- The lower edge of the wire guard over a mixer's bowl, and the part the baker grips to lift it.
- Datum: the bowl's axis and the top of its rim, a 20 mm round bead of 298 mm outside radius.
- It hangs from the side legs of the guard's upper rail: 8 mm rods, 267.5 mm either side of centre. Their centreline is 143 mm up at 17 mm behind the axis and rises 17 degrees to the rear.
- Twelve 6 mm bars land on it, 99 to 264 mm either side at 33 mm pitch, and a small arch 83 mm either side.
- A 6 mm stay slopes down and back from each leg and lands on it 267.5 mm from centre, 110 mm behind the axis and 82 mm up.
- The gap to the rim at the front must stay under 35 mm.
- Fixed shields begin 124 mm behind the axis, 237 mm out.
- The guard swings up 135 degrees about a line 300 mm behind and 279 mm up.
- Load: a 100 N pull by hand. Splashed with dough, wiped daily. 500 a year.

A single 8 mm stainless 304 rod, about 1.4 m long, makes the whole edge, so there is no joint where the hand grips. It is bent, welded into the guard in a jig and polished.

The hoop has a 295 mm radius and runs 222 degrees round the front. It follows the rim closely but tilts 4.5 degrees, lowest at the front: there the gap to the bead is 29 mm, and at the sides about 48 mm.

Past the hoop, each end runs straight back and slightly inward until it lies 267.5 mm from centre, under the upper rail's leg. It then turns up with a 12 mm bend, 1.5 times the rod, and rises about 105 mm. These uprights end 118 mm behind the axis, just ahead of the shields. Their tops are cut square; the leg's slope leaves a wedge of at most 2.5 mm along the middle, which the weld fills.

CAD program (OpenSCAD, mm):

```openscad
// Lower rail. The origin is on the bowl's axis at floor level, with y to the rear; the top of the bowl's rim is at z = 656.

$fn = 96;
eps = 0.01;

RAIL_D = 8;
RAIL_BEND = 12;
RAIL_CORNER = [17, 799];
ARM_ANGLE = 17;
HOOP_R = 295;
HOOP_CENTRE = [0, -12, 708];
HOOP_TILT = 4.5;
HOOP_PAST = 21;
HOOP_TAIL = 22;   // from the end of the hoop's arc to the corner

// direction of the straight tail, from the end of the arc to the corner
along = [-sin(HOOP_PAST), cos(HOOP_PAST) * cos(HOOP_TILT), cos(HOOP_PAST) * sin(HOOP_TILT)];
end = HOOP_CENTRE + HOOP_R * [cos(HOOP_PAST), sin(HOOP_PAST) * cos(HOOP_TILT), sin(HOOP_PAST) * sin(HOOP_TILT)];
corner = end + HOOP_TAIL * along;
under_arm = RAIL_CORNER[1] + (corner[1] - RAIL_D / 2 - RAIL_CORNER[0]) * tan(ARM_ANGLE) - RAIL_D / 2 / cos(ARM_ANGLE);

// the bend starts and ends this far from the corner
bend_angle = acos(along[2]);
setback = RAIL_BEND * tan(bend_angle / 2);

module hoop() {
    translate(HOOP_CENTRE)
        rotate([HOOP_TILT, 0, 0])
            rotate([0, 0, 180 - HOOP_PAST])
                rotate_extrude(angle = 180 + 2 * HOOP_PAST, $fn = 240)
                    translate([HOOP_R, 0])
                        circle(d = RAIL_D, $fn = 96);
}

module tail() {
    translate(HOOP_CENTRE)
        rotate([HOOP_TILT, 0, HOOP_PAST * 0])
            rotate([0, 0, HOOP_PAST])
                translate([HOOP_R, -eps, 0])
                    rotate([-90, 0, 0])
                        cylinder(d = RAIL_D, h = HOOP_TAIL - setback + 2 * eps);
}

module bend() {
    translate([-RAIL_BEND, 0, setback])
        rotate([90, 0, 0])
            rotate([0, 0, -bend_angle])
                rotate_extrude(angle = bend_angle)
                    translate([RAIL_BEND, 0])
                        circle(d = RAIL_D);
}

module upright() {
    translate([0, 0, setback - eps])
        cylinder(d = RAIL_D, h = under_arm - corner[2] - setback + eps);
}

module lower_rail() {
    hoop();
    for (side = [0, 1])
        mirror([side, 0, 0]) {
            tail();
            translate(corner)
                rotate([0, 0, atan2(along[1], along[0])]) {
                    bend();
                    upright();
                }
        }
}

union() lower_rail();
```
